A pick-and-place robot needs a fixed frame, 300 a year, for its sliding arm, a turning drive sleeve and a belt idler, indoors; x runs from the base's rear end, y from its middle, z from its underside. The frame stands on the base at z 20 (M6 at x 352/446, 6 mm dowels at x 400, all y ±30) between side covers at y ±44.5 and, from z 268 up, hood sides at y ±43 whose nuts and screws (x 460, z 276) reach in to y ±40.3, under the hood's top at z 285.5, behind a cover at x 480. It holds four 32 mm flanged bushings (y ±20, z 89, flanges at x 335 and 475), two 52 x 7 bearings (y −14, z 238, x 440 to 480), a motor plate at x 409 (M5 at y ±36, z 135/151) and, on z 117, an idler bracket pulled rearward by 950 N at z 142, while the arm carries 3 kg up to 313 mm ahead of the front bushings' centres.

Five sets of neighbours have to stay true to each other, so I want one stiff piece with its bores cut together. At 300 a year a sand casting in A356 pays for its pattern, while milling from a solid block would turn most of it into chips.

The mould parts at y = 0. Pockets from both sides, with 1.5 degrees of draft, leave an 8 mm middle web and need no cores. Machined faces get 3 mm of stock at the parting, which the draft thins to 1.9 mm at the sides.

Each 32 mm bore runs straight through from x 335 to 475, so front and rear bushings share one axis. The 52 mm seat is 40 deep and ends at a 48.5 mm lip that stops the rear bearing. Between that seat and the side at y −43 only 3 mm remains, which the width forces.

The belt tips the frame with 950 N x 122 mm = 116 N m. About its rear edge that puts 1.04 kN on the front pair of M6 screws.

The model, in CadQuery:

```python
"""Guide frame."""

import math
import cadquery as cq

PX = (1, 0, 0)
NX = (-1, 0, 0)
PZ = (0, 0, 1)
NZ = (0, 0, -1)
SIDES = (-1, 1)
LEAD_IN, SLIP = 0.5, 0.02  # chamfer of every seat, and play of a seat that is joined by hand
PITCH = {3: 0.5, 4: 0.7, 5: 0.8, 6: 1, 12: 1, 16: 1.5, 25: 1.5, 32: 1.5}
CLEAR = {3: 3.4, 4: 4.5, 5: 5.5, 6: 6.6}
GUIDE_Y = 20
GUIDE_Z = 89
SPLINE_Y = -14
SPLINE_Z = 238
BASE_T = 20
BODY_SEAM = 480
BODY_TOP = 287
SHEET = 1.5
TOP_SCREWS = [(460, s * 35) for s in SIDES]
FRONT_SCREWS = [(s * 38, z) for s in SIDES for z in (44.5, 200)]
AT3_WIDTH = 20  # the idler's belt, AT3 with steel cord: 64 N a tooth allow 770 N, and its peak is 473 N in each run
FLANGE_T = 1
BELT_PLAY = 1
FLANGED_W = AT3_WIDTH + BELT_PLAY + 2 * FLANGE_T
B6808 = (40, 52, 7)
PLATE_T = 6
STOCK, CAST_DRAFT, CAST_R, WEB = 3, 1.5, 3, 8
FRAME_REAR, FRAME_HALF, FRAME_WALL, FOOT_TOP, SHELF_Z, PAD_X = 335, 43, 10, 34, 117, 409
FRAME_TOP = BODY_TOP - SHEET
BARREL_REAR, BARREL_R, PAD_TOP, JACK_LUG = 435, 32, 176, (400, -24, 164)
BUSH_D = 32
BUSH_FLANGE_D = 54
BUSH_FLANGE_W = 38
BUSH_BOLTS, BUSH_RECESS, BUSH_BOSS = [(a * 12, b * 18) for a in SIDES for b in SIDES], 5, 28
BUSH_FRONT = BODY_SEAM - BUSH_RECESS
FRAME_BOLTS = [(x, s * 30) for x in (352, 446) for s in SIDES]
FRAME_PINS, DOWEL_D = [(400, s * 30) for s in SIDES], 6
SLEEVE_SEAT, SLEEVE_LIP = 40, 48.5
SLEEVE_BOLTS = [(a * 21, b * 25) for a in SIDES for b in SIDES]
Z_PLATE_SLOTS = [(s * 36, z) for s in SIDES for z in (135, 151)]
Z_JACK_Y = -33
X_BELT_Y = -24
X_BELT_Z = 142
X_IDLER_SLOTS = [(382.5, -37), (382.5, -26)]
X_IDLER_PINS = (356, 392)
X_IDLER_WALL = 18
X_JACK_SEAT = 420
X_SHIM = (8.1, 11, 1)
X_CHEEK_FACE = X_BELT_Y + FLANGED_W / 2 + X_SHIM[2]
X_GUIDE_Y = X_CHEEK_FACE + X_IDLER_WALL / 2


def drilled(d, depth, kind, blind):
    """Diameter and full depth of the drill that comes before the tap or reamer."""
    if kind == "tap":
        return d - PITCH[d], depth + 2.5 * PITCH[d] * blind
    if kind == "ream":
        return round(d - 0.2, 1), depth + blind
    return d, depth


def sink(body, points, way, depth, r, end=None, start=0):
    """Cut a cylinder, or a cone from radius r to radius end, along way at each point."""
    way = cq.Vector(*way)
    tools = []
    for point in points:
        origin = cq.Vector(*point) + way * start
        if end is None:
            tools.append(cq.Solid.makeCylinder(r, depth, origin, way))
        else:
            tools.append(cq.Solid.makeCone(r, end, depth, origin, way))
    return body.cut(cq.Workplane("XY").newObject(tools))


def drill(body, at, way, d, depth, kind="drill", blind=False, head=None):
    body = sink(body, at, way, depth, d / 2)
    if blind:
        drill_d, full_depth = drilled(d, depth, kind, blind)
        body = sink(body, at, way, full_depth, drill_d / 2)
        body = sink(body, at, way, drill_d / 2 * math.tan(math.radians(20)), drill_d / 2, 0, start=full_depth)
    if head:
        body = sink(body, at, way, head[1], head[0] / 2)
    elif kind == "ream":
        body = sink(body, at, way, LEAD_IN, d / 2 + LEAD_IN, d / 2)
    return body


def seat(body, points, way, d, depth):
    """A bored seat with a flat floor and a lead-in."""
    body = sink(body, points, way, depth, d / 2)
    return sink(body, points, way, LEAD_IN, d / 2 + LEAD_IN, d / 2)


def slab(x, y, z):
    """A box between the limits given on each axis."""
    return cq.Workplane("XY").box(x[1] - x[0], y[1] - y[0], z[1] - z[0], centered=False).translate((x[0], y[0], z[0]))


def outline(corners):
    """A wire through corners (u, v, radius)."""
    face = cq.Face.makeFromWires(cq.Wire.makePolygon([cq.Vector(u, v, 0) for u, v, _ in corners], close=True))
    for u, v, r in corners:
        corner = min(face.Vertices(), key=lambda p: (p.Center() - cq.Vector(u, v, 0)).Length)
        face = face.fillet2D(r, [corner])
    return face.outerWire()


def rectangle(u, v, r):
    return [(u[0], v[0], r), (u[1], v[0], r), (u[1], v[1], r), (u[0], v[1], r)]


def drafted(corners, start, end):
    """A prism with corners (x, z, radius) at y = start that narrows by the draft towards y = end."""
    wide = outline(corners)
    inset = abs(end - start) * math.tan(math.radians(CAST_DRAFT))
    narrow = wide.offset2D(-inset, "intersection")[0].moved(cq.Location(cq.Vector(0, 0, start - end)))
    place = cq.Location(cq.Plane.named("XZ", (0, start, 0)))
    return cq.Workplane(obj=cq.Solid.makeLoft([wide, narrow]).moved(place))


def cast_pocket(corners, mouth, floor):
    """The drafted, filleted room that the sand takes from one side of a casting."""
    return drafted(corners, mouth, floor).faces("<Y" if floor < mouth else ">Y").edges().fillet(CAST_R)


GUIDES = [(s * GUIDE_Y, GUIDE_Z) for s in SIDES]
BUSH_SCREWS = [(y + u, z + v) for y, z in GUIDES for u, v in BUSH_BOLTS]
FRAME_FOOT_TAPS = ([(x, y, BASE_T) for x, y in FRAME_BOLTS], PZ, 6, FOOT_TOP - BASE_T + 2, "tap")
FRAME_FOOT_PINS = ([(x, y, BASE_T) for x, y in FRAME_PINS], PZ, DOWEL_D + SLIP, 9, "ream", True)
FRAME_FRONT_BUSH_TAPS = ([(BUSH_FRONT, y, z) for y, z in BUSH_SCREWS], NX, 5, 11, "tap", True)
FRAME_REAR_BUSH_TAPS = ([(FRAME_REAR, y, z) for y, z in BUSH_SCREWS], PX, 5, 11, "tap", True)
FRAME_COVER_TAPS = ([(BODY_SEAM, y, z) for y, z in FRONT_SCREWS], NX, 4, FRAME_WALL + 2, "tap")
FRAME_RETAINER_TAPS = ([(BODY_SEAM, SPLINE_Y + y, SPLINE_Z + z) for y, z in SLEEVE_BOLTS], NX, 4, 10, "tap", True)
FRAME_TOP_TAPS = ([(x, y, FRAME_TOP) for x, y in TOP_SCREWS], NZ, 4, 10, "tap", True)
FRAME_PAD_TAPS = ([(PAD_X, y, z) for y, z in Z_PLATE_SLOTS], PX, 5, 14, "tap")
FRAME_SHELF_TAPS = ([(x, y, SHELF_Z) for x, y in X_IDLER_SLOTS], NZ, 5, 9.5, "tap", True)
FRAME_SHELF_PINS = ([(x, X_GUIDE_Y, SHELF_Z) for x in X_IDLER_PINS], NZ, DOWEL_D - SLIP, 8, "ream", True)
FRAME_X_JACK = ([(BODY_SEAM, X_BELT_Y, X_BELT_Z)], NX, CLEAR[5], BODY_SEAM - PAD_X, "drill", False, (10, BODY_SEAM - X_JACK_SEAT))
FRAME_JACK = ([(PAD_X - PLATE_T / 2, Z_JACK_Y, PAD_TOP)], NZ, 4, PAD_TOP - JACK_LUG[2], "tap")


def frame_casting():
    """The frame as it leaves the sand, parted at y = 0."""
    rear, front, bottom, top = FRAME_REAR - STOCK, BODY_SEAM + STOCK, BASE_T - STOCK, FRAME_TOP + STOCK
    crown, pad, wall = SPLINE_Z + BARREL_R, PAD_X - STOCK, BODY_SEAM - FRAME_WALL
    side = [(rear, bottom, 3), (front, bottom, 3), (front, top, 3), (450, top, 5), (450, crown, 4), (BARREL_REAR, crown, 6), (BARREL_REAR, PAD_TOP, 4),
            (JACK_LUG[0], PAD_TOP, 3), (JACK_LUG[0], 160, 3), (pad, 154, 4), (pad, SHELF_Z + STOCK, 3), (rear, SHELF_Z + STOCK, 3)]
    boss, left, right = GUIDE_Z - 31, FRAME_REAR + BUSH_BOSS, BUSH_FRONT - BUSH_BOSS
    bay = [(FRAME_REAR + FRAME_WALL, FOOT_TOP, 5), (wall, FOOT_TOP, 5), (wall, boss, 5), (right, boss, 5), (right, 102, 6), (left, 102, 6), (left, boss, 5), (FRAME_REAR + FRAME_WALL, boss, 5)]
    upright = [(PAD_X + 12, 122, 6), (wall, 122, 6), (wall, 206, 5), (BARREL_REAR + 8, 206, 5), (BARREL_REAR + 8, 164, 5), (PAD_X + 12, 164, 6)]
    mouth = FRAME_HALF + 1
    casting = drafted(side, 0, -FRAME_HALF).union(drafted(side, 0, FRAME_HALF))
    for s in SIDES:
        for room in (bay, upright):
            casting = casting.cut(cast_pocket(room, s * mouth, s * WEB / 2))
        casting = casting.cut(cast_pocket(rectangle((420, 500), (crown - 5, 300), 5), s * mouth, s * (FRAME_HALF - 3.5)))  # room for the hood's nuts
    return casting.cut(cast_pocket(rectangle((BARREL_REAR + 8, wall), (214, 258), 6), mouth, SPLINE_Y + BARREL_R))


across = (-50, 50)
bush_pocket = (
    cq.Workplane("YZ", origin=(BUSH_FRONT, 0, GUIDE_Z))
    .rect(2 * GUIDE_Y + BUSH_FLANGE_W + 1, BUSH_FLANGE_D + 2)
    .extrude(BUSH_RECESS)
    .edges("|X")
    .fillet(8)
)
frame = (
    frame_casting()
    .intersect(slab((FRAME_REAR, BODY_SEAM), across, (BASE_T, FRAME_TOP)))
    .cut(slab((FRAME_REAR, PAD_X), across, (SHELF_Z, JACK_LUG[2])))
    .cut(slab((FRAME_REAR, PAD_X), (JACK_LUG[1], across[1]), (SHELF_Z, FRAME_TOP)))
    .cut(bush_pocket)
)
frame = seat(frame, [(BUSH_FRONT, y, z) for y, z in GUIDES], NX, BUSH_D, BUSH_FRONT - FRAME_REAR)
frame = seat(frame, [(FRAME_REAR, y, z) for y, z in GUIDES], PX, BUSH_D, LEAD_IN)
frame = seat(frame, [(BODY_SEAM, SPLINE_Y, SPLINE_Z)], NX, B6808[1], SLEEVE_SEAT)
frame = drill(frame, [(BODY_SEAM, SPLINE_Y, SPLINE_Z)], NX, SLEEVE_LIP, BODY_SEAM - BARREL_REAR + 1)
for holes in (FRAME_FOOT_TAPS, FRAME_FOOT_PINS, FRAME_FRONT_BUSH_TAPS, FRAME_REAR_BUSH_TAPS, FRAME_COVER_TAPS, FRAME_RETAINER_TAPS,
              FRAME_TOP_TAPS, FRAME_PAD_TAPS, FRAME_SHELF_TAPS, FRAME_SHELF_PINS, FRAME_JACK, FRAME_X_JACK):
    frame = drill(frame, *holes)

result = frame
```
